In a small robot's driven wheel, this disc works with a coupling on the far side to grip the plastic hub between them. Datum: the wheel's mid-plane; all distances are to the left.

- Hub: a 21.94 mm seat from 3 to 10 mm, ending on a flat land with a 19 mm bore.
- Coupling: its end face lies 2.6 mm from the datum, with three M2.5 threads, 8 mm deep, on a 12.5 mm circle.
- A 4.99 mm axle passes through the middle and must not rub.
- Nothing may stand out of the wheel's side at 10 mm; the M2.5 screw heads are 2.1 mm high.
- The grip has to pass 0.15 N m, for which at least 37 N of clamping must last.
- 300 a year, indoors.

The disc only has to press evenly on a narrow ring of plastic, so it is plain and stiff: 21.9 mm across and 4 mm thick. It drops into the seat with 0.04 mm of play and bears on the land outside the 19 mm bore.

At 4 mm its outer face lies 7 mm from the datum. The 2.1 mm screw heads then end at 9.1 mm, inside the wheel. M2.5 × 10 screws still reach 5.6 mm into the coupling's threads.

The disc stops 0.4 mm short of the coupling's end, so all of the screws' pull goes into the hub. The holes are 2.8 mm, and the centre hole is 5.5 mm, to clear the axle by a quarter of a millimetre all round.

It is turned from 6061-T6 bar and drilled. A plastic disc would creep along with the hub and lose the clamping force sooner.

CAD program (build123d, mm):

```python
"""Coupling cap. Three screws draw it toward the coupling and clamp the wheel's land.
Its origin is in the middle of its outer face, 7 mm to the left of the wheel's mid-plane, and z points right, toward the coupling"""

from build123d import *

LOW = (Align.CENTER, Align.CENTER, Align.MIN)
LEAD_IN = 0.3
SCREW_HOLE = 2.8
COUPLING_D = 21.9
COUPLING_PCD = 12.5
COUPLING_SCREWS = 3
COUPLING_CAP_T = 4
COUPLING_CAP_BORE = 5.5


def rims(part, radius):
    """The circular edges of that radius."""
    return part.edges().filter_by(GeomType.CIRCLE).filter_by(lambda edge: abs(edge.radius - radius) < 1e-4)


with BuildPart() as cap:
    Cylinder(COUPLING_D / 2, COUPLING_CAP_T, align=LOW)
    chamfer(rims(cap, COUPLING_D / 2), LEAD_IN)
    Hole(COUPLING_CAP_BORE / 2)
    with PolarLocations(COUPLING_PCD / 2, COUPLING_SCREWS, start_angle=60):
        Hole(SCREW_HOLE / 2)

result = cap.part
```
